Turning a small worm tilts a welding torch. The wheel it drives must carry the torch on its shaft and offer a surface for a lock.

Positions along the axis are from the middle of the teeth, minus toward the torch, in mm.
- Worm: hardened steel, one right-hand start, module 1, pitch diameter 12, axis square to the wheel's at 21.
- Case: pocket 33 across; bore 14 from -5.5 to -11.5; bronze thrust washer 14 x 26 x 1.5 on the pocket's floor.
- Torch holder: a split block, bore 14, from -12 to -27.5.
- Lid: bore 24, from 9 to 17, with the slide body behind it.
- Lock: a brass pad pushes on the shaft inside the lid with 1,500 N.
- Torque: 3 N m, often reversed; turned only by hand, in grease.
- Our gear supplier can make only straight-bottomed teeth, without a throat.
- 1,200 a year.

The centre distance of 21 mm and the worm's 12 mm leave a pitch diameter of 30 mm, so the wheel has 30 teeth of module 1. One turn of the worm tilts the torch by 12 degrees.

The teeth are 8 mm wide and helical at the worm's lead angle, 4.8 degrees. Without a throat they touch the worm at a point, and 3 N m puts 200 N there. Bronze would dent, so the wheel is C45, hobbed and then hardened on the teeth.

Wheel, shaft and lock drum are one piece, so no key or press fit can work loose under a reversing load. The 13.96 mm shaft runs through the case and fills the holder's block, ending at -27.5.

On the other side a 27 mm shoulder stops 0.1 mm short of the lid. With the thrust washer it sets the end play. Beyond it a drum of 23.96 mm turns in the lid. Its larger radius gives the lock more torque than the bare shaft would, and it ends 0.5 mm before the slide body.

The part in CadQuery (millimetres):

```python
"""Worm wheel. Wheel, swivel shaft and the lock's drum in one, with right-hand teeth at the worm's lead angle."""

import math
import cadquery as cq

MODULE = 1
BACKLASH = 0.1
COLUMN_X = 95
BODY_OPEN = 7
BODY_BACK = 9.5
PAD_T = 3.5
BODY_GAP = 2.5
CROSS_X = COLUMN_X - 2 * BODY_OPEN - BODY_GAP
PAD_X = CROSS_X - BODY_BACK - PAD_T
LID_T = 8
CASE_T = 18
WORM_D = 12
WHEEL_TEETH = 30
WORM_WHEEL_W = 8
SWIVEL_D, SWIVEL_PLAY, SWIVEL_HUB, DRUM_D, END_PLAY = 14, 0.04, 27, 24, 0.1  # the wheel's drum runs in the lid
LID_X = PAD_X - LID_T
WORM_X = LID_X - CASE_T / 2
WORM_HELIX = math.degrees(math.atan(MODULE / WORM_D))  # under 5 degrees, so it locks itself
BLOCK_X = 21


def polar(r, degrees):
    return (r * math.cos(math.radians(degrees)), r * math.sin(math.radians(degrees)))


def gear_outline(workplane, teeth):
    """20 degree involute teeth, the first on +X."""
    pitch, angle = MODULE * teeth / 2, math.radians(20)
    base, tip, root = pitch * math.cos(angle), pitch + MODULE, pitch - 1.25 * MODULE
    involute = lambda a: math.tan(a) - a
    half = lambda r: math.degrees((math.pi * MODULE / 2 - BACKLASH) / (2 * pitch) + involute(angle) - involute(math.acos(min(base / r, 1))))
    outline = workplane.moveTo(*polar(root, -half(base)))
    for k in range(teeth):
        at = 360 * k / teeth
        if k > 0:
            outline = outline.lineTo(*polar(root, at - half(base)))
        outline = (
            outline.lineTo(*polar(base, at - half(base)))
            .threePointArc(polar(pitch, at - half(pitch)), polar(tip, at - half(tip)))
            .lineTo(*polar(tip, at + half(tip)))
            .threePointArc(polar(pitch, at + half(pitch)), polar(base, at + half(base)))
            .lineTo(*polar(root, at + half(base)))
        )
    return outline.close()


DRUM_R, SWIVEL_R = (DRUM_D - SWIVEL_PLAY) / 2, (SWIVEL_D - SWIVEL_PLAY) / 2
_end, _lid, _tail = BLOCK_X - WORM_X, CASE_T / 2 - END_PLAY, CASE_T / 2 + LID_T - 0.5
WORM_WHEEL_PROFILE = [(0, _end), (SWIVEL_R - 0.5, _end), (SWIVEL_R, _end + 0.5), (SWIVEL_R, -WORM_WHEEL_W / 2),
                      (SWIVEL_HUB / 2, WORM_WHEEL_W / 2), (SWIVEL_HUB / 2, _lid), (DRUM_R, _lid), (DRUM_R, _tail - 0.5), (DRUM_R - 0.5, _tail), (0, _tail)]

twist = math.degrees(WORM_WHEEL_W * math.tan(math.radians(WORM_HELIX)) / (MODULE * WHEEL_TEETH / 2))
middle = cq.Workplane("XY", origin=(0, 0, -WORM_WHEEL_W / 2)).transformed(rotate=(0, 0, -twist / 2))
teeth = gear_outline(middle, WHEEL_TEETH).twistExtrude(WORM_WHEEL_W, twist)
wheel = cq.Workplane("XZ").polyline(WORM_WHEEL_PROFILE).close().revolve(360, (0, 0, 0), (0, 1, 0)).union(teeth)

result = wheel
```
